- Encloses a boat's propeller shaft in soft grease, and holds the shaft's aft bearing.
- Stations in mm along the shaft, from the propeller's middle forward.
- The tube runs from 22 to 212.
- Fore end: 20 mm deep in a 10.1 mm socket of the seal housing.
- From 56 to 186 it is cast in a sleeve of 12 mm bore.
- Aft bearing: a bush 12 mm long and 8.03 mm across, pressed in, with a 9.8 mm flange on the tube's end.
- Shaft: 5.95 mm, turning at up to 5,500 rpm; grease must flow along it from the fore end.
- About 5 N sideways at the bush. Fresh water outside.
- 80 a year.

Socket and sleeve settle the outside at 10 mm. What remains is the bore, and a material that lives in water beside a bronze bush. Brass tube does that, and needs only cutting, one reamed seat and chamfers.

A 7 mm bore leaves 0.5 mm round the shaft. That is a free path for soft grease, and keeps the shaft clear of the wall.

At the aft end the bore is reamed to 8 mm, 13 mm deep. The bush is 12 mm long, so it seats on its flange and not on the step. The wall is 1 mm there and 1.5 mm elsewhere.

Bending is slight. From the sleeve's end to the middle of the bush is 28 mm, so 5 N × 28 mm / 75 mm³ gives about 2 MPa.

Chamfers of 0.3 mm lead the tube into its socket and the bush into its seat.

CAD program (OpenSCAD, mm):

```openscad
// Stern tube. z runs forward from its aft end, which lies at station 22.

$fn = 96;

EASE = 0.3;
BUSH_D = 8;
BUSH_L = 12;
TUBE_D = 10;
TUBE_BORE = 7;
TUBE_L = 190;

module tube() {
    rotate_extrude()
        polygon([
            // outside, from the aft end forward
            [BUSH_D / 2 + EASE, 0],
            [TUBE_D / 2 - EASE, 0],
            [TUBE_D / 2, EASE],
            [TUBE_D / 2, TUBE_L - EASE],
            [TUBE_D / 2 - EASE, TUBE_L],
            // bore, from the forward end back to the bush's seat
            [TUBE_BORE / 2 + EASE, TUBE_L],
            [TUBE_BORE / 2, TUBE_L - EASE],
            [TUBE_BORE / 2, BUSH_L + 1],
            [BUSH_D / 2, BUSH_L + 1],
            [BUSH_D / 2, EASE]
        ]);
}

tube();
```
